The bumper of a driverless cart is a polyurethane hoop whose ends swing on upright pivots. You are designing the piece between hoop and swinging arm.

Heights are from the floor, distances from the pivot axis. The hoop's flank has a 6 mm wall, leans 1 degree, and is free inside from 20 to 116 mm. Its inner face is 42 mm from the pivot at 70 mm height. It ends 59 mm behind the point nearest the pivot. The steel arm is 6 mm thick and 60 mm wide, lies flat at 101 to 107 mm, and comes squarely at that same point; it will be cut to meet your part.

When the hoop folds it loads one end with up to 350 N, at about mid-height. Hoops get damaged and must come off from outside with a hand tool. One each side, interchangeable: 2,000 a year.

A flat plate against the inside of the hoop spreads the folding load over soft material. I make it 85 x 80 x 6 mm. From 30 to 110 mm above the floor, it clears the hoop's top flange and reaches past the arm, which is welded to its inner face. It runs 45 mm behind the arm's middle and 40 mm ahead, inside the hoop's end.

Three M6 threads in the plate take screws from outside, so a hoop can be changed without reaching behind it. Two are 52 mm apart near the front edge, where the hoop bends away; the third is 30 mm behind the middle. Shared by three, 350 N presses on the 6 mm wall with about 3 MPa.

The load acts 31 mm below the arm, so the plate sees 11 N m. The weld under the arm holds only 40 mm of its length, which gives 240 mm3 and 45 MPa. S235 is ample and welds well. The upper front thread comes within 2 mm of the arm's underside, and a weld there would run into it. So the weld under the arm stops 10 mm ahead of the arm's middle, 7 mm short of the thread; the one on top runs the full width. The holes lie evenly about mid-height, so one laser-cut blank fits both sides. Corners are rounded to 6 mm so that they do not cut into the hoop.

CAD program (CadQuery, mm):

```python
"""Bumper bracket. The origin is on the hoop's inner face, 70 mm above the floor, at the point nearest the pivot.
x runs forward, y along the height, and z from the hoop toward the pivot."""

import cadquery as cq

EAR_T = 6
EAR_X = (-45, 40)
EAR_H = 80
EAR_SCREWS = [(20, -26), (20, 26), (-30, 0)]  # the weld under the arm stops at x = 10, 7 short of the upper front thread

result = (
    cq.Workplane("XY")
    .center(sum(EAR_X) / 2, 0)
    .rect(EAR_X[1] - EAR_X[0], EAR_H)
    .extrude(EAR_T)
    .edges("|Z")
    .fillet(EAR_T)
    .cut(cq.Workplane("XY").pushPoints(EAR_SCREWS).circle(6 / 2).extrude(EAR_T))
)
```
